Where the drone's nose leg leaves the belly, there's an open ring around its socket. Please design a fairing to close it and smooth the air.

Take the leg's vertical axis at ground level as the datum. The fixed socket is 24 mm in diameter and passes through a 25 mm hole in the belly panel. The panel's outside is 253 mm up at the axis, about 2 mm higher 40 mm to either side, and rises gently forward. The panel ends 34 mm ahead of the axis, and the fairing must come off with it, sliding down over the socket. The socket continues to 191 mm above ground; the leg moves inside it, so nothing that moves touches the fairing. It sees about 1 kPa of air pressure, grass, grit and wet. We build 30 aircraft a year with one each.

The top has to match a double-curved belly and the quantity is 30, so I print it in PA12 powder with no tool. It is bonded to the panel and leaves with it.

The bore is 24.4 mm, 0.2 mm clear of the socket all round. That lets it slide off and covers most of the gap in the 25 mm hole. Outside it is a shallow cone on a 1 mm layer that follows the skin. The lower face, 249 mm above ground, is a 30 mm circle, which leaves 2.8 mm of wall beside the bore. The layer spreads to about 78 by 64 mm at the skin, so the bond is wide. Its front edge stays some 32 mm ahead of the axis, short of the panel's end at 34.

The shallow slope is what smooths the air. It rises from the lower face at just under 20° in front and about 14° at the sides, and only the layer's 1 mm rim stands upright. A deeper stack of ellipses, from 240 mm up, would slope only over its lowest 6 mm, and above that its front would stand almost upright for 9.6 mm.

It is only about 4 mm deep at the axis and weighs under 7 g, so I leave it solid; hollowing it to 2 mm walls would save less than 1 g and trap powder. The deeper stack would weigh 34 g.

The model, in CadQuery:

```python
"""Nose leg fairing. y points forward and z up from the ground; the leg's axis stands at x = 0, y = 645."""

import math
import cadquery as cq

Z = cq.Vector(0, 0, 1)
BOND = 0.1  # glue line
HULL = [  # y, half width, belly, back, fullness above and below, height of the widest line
    (-690, 72, 712, 750, (4, 3), 732), (-630, 90, 686, 756, (5, 3.5), 726), (-550, 100, 655, 760, (5, 3.5), 716),
    (-460, 105, 618, 760, (5, 3.2), 697), (-380, 112, 560, 755, (4.2, 2.9), 663), (-300, 124, 492, 732, (3, 2.6), 615),
    (-230, 136, 428, 709, (2.8, 2.5), 565), (-160, 150, 366, 696, (2.7, 2.4), 522), (-100, 162, 328, 692, (2.6, 2.4), 495),
    (-40, 172, 303, 692, (2.6, 2.6), 475), (40, 182, 290, 692, (2.6, 2.8), 462), (160, 190, 279, 690, (2.5, 2.9), 450),
    (300, 194, 268, 677, (2.4, 2.9), 435), (450, 185, 256, 648, (2.3, 2.8), 425), (600, 162, 251, 611, (2.2, 2.6), 415),
    (680, 142, 256, 588, (2.2, 2.4), 410), (770, 112, 280, 546, (2.1, 2.2), 405), (900, 88, 303, 510, (2, 2), 403)]
HULL_ENDS = dict(start=(12, "flat"), end=(80, "dome"))
CHINE = 350
NOSE_LEG_Y = 645
SOCKET_D = 24
LEG_FAIRING_Z = 249
LEG_FAIRING_RIM = 1  # height of its edge at the skin


def hull_section(y, half, z0, z1, powers, mid):
    """The outline across the fuselage: two half superellipses that meet at the widest line."""
    edges = []
    for high, power in zip((z1 - mid, z0 - mid), powers):
        turns = [k * math.pi / 400 for k in range(401)]
        fine = [cq.Vector(half * math.copysign(abs(math.cos(t)) ** (2 / power), math.cos(t)), y,
                          mid + high * (abs(math.sin(t)) ** (2 / power) if 0 < k < 400 else 0)) for k, t in enumerate(turns)]
        run = [0]
        for a, b in zip(fine, fine[1:]):
            run.append(run[-1] + (b - a).Length)
        points = [fine[0]]
        for k in range(1, 12):
            s = run[-1] * k / 12
            i = sum(r <= s for r in run) - 1
            points.append(fine[i] + (fine[i + 1] - fine[i]) * ((s - run[i]) / (run[i + 1] - run[i])))
        points.append(fine[-1])
        edges.append(cq.Edge.makeSpline(points, [Z * math.copysign(run[-1] / 12, way * high) for way in (1, -1)],
                                        parameters=list(range(13)), scale=False))
    return cq.Wire.assembleEdges(edges)


def rounded_end(row, depth, how):
    """Rows that close an end over depth, as a "dome" or "flat" with a round edge."""
    y, half, z0, z1, above, below, mid = row
    rows = []
    for f in (0.12, 0.2, 0.3, 0.4, 0.5, 0.6, 0.7, 0.8, 0.87, 0.93, 0.97, 0.99, 1):
        size, edge = (f, 0) if how == "dome" else (1, abs(depth) * (1 - f))
        rows.append((y + depth * (1 - math.sqrt(1 - f * f)), half * size - edge, mid + (z0 - mid) * size + edge, mid + (z1 - mid) * size - edge,
                     above, below, mid))
    return rows


def evenly(rows, count=44):
    """Rows at even steps, on curves that pass through the given ones without overshoot."""
    steps = [math.hypot(b[0] - a[0], max(abs(v - u) for u, v in zip(a[1:4], b[1:4]))) for a, b in zip(rows, rows[1:])]
    rates = [[(v - u) / h for u, v in zip(a, b)] for a, b, h in zip(rows, rows[1:], steps)]
    slopes = [rates[0], *([2 * p * q / (p + q) if p * q > 0 else 0 for p, q in zip(a, b)] for a, b in zip(rates, rates[1:])), rates[-1]]
    out = []
    for i in range(count):
        s, k = i * sum(steps) / (count - 1), 0
        while k < len(steps) - 1 and s > steps[k]:
            s, k = s - steps[k], k + 1
        t, h = s / steps[k], steps[k]
        out.append([(1 + 2 * t) * (1 - t) ** 2 * a + t * (1 - t) ** 2 * h * p + t * t * (3 - 2 * t) * b + t * t * (t - 1) * h * q
                    for a, b, p, q in zip(rows[k], rows[k + 1], slopes[k], slopes[k + 1])])
    return out


def hull(wall=0):
    """The fuselage as one solid, or the room that lies wall inside it."""
    rows = [(y, half, z0, z1, *powers, mid) for y, half, z0, z1, powers, mid in HULL]
    rows = evenly(rounded_end(rows[0], *HULL_ENDS["start"]) + rows[1:-1] + rounded_end(rows[-1], -HULL_ENDS["end"][0], HULL_ENDS["end"][1])[::-1])
    sections = []
    for k, (y, half, z0, z1, above, below, mid) in enumerate(rows):
        a, b = rows[max(k - 1, 0)], rows[min(k + 1, len(rows) - 1)]
        side, belly, back = (wall * min(math.hypot(1, (b[i] - a[i]) / (b[0] - a[0])), 2) for i in (1, 2, 3))
        end = {0: 1, len(rows) - 2: -0.6, len(rows) - 1: -1}.get(k, 0) * wall
        sections.append(hull_section(y + end, half - side, z0 + belly, z1 - back, (above, below), mid))
    return cq.Workplane(obj=cq.Solid.makeLoft(sections))


leg = cq.Workplane("XY", origin=(0, NOSE_LEG_Y, 0))
rim = leg.ellipse(39, 32).extrude(CHINE)  # the rim's outline, short of the panel's front end
socket = leg.circle((SOCKET_D + 0.4) / 2).extrude(CHINE)

fairing = (
    cq.Workplane("XY", origin=(0, NOSE_LEG_Y, LEG_FAIRING_Z))
    .ellipse(15, 15)
    .workplane(offset=10)
    .ellipse(54, 43)
    .loft(ruled=True)  # it slopes at less than 20 degrees, to smooth the air
    .union(hull(-BOND - LEG_FAIRING_RIM))  # the slope runs out into a layer that follows the skin
    .intersect(rim)
    .cut(hull(-BOND))
    .cut(socket)
)

result = fairing
```
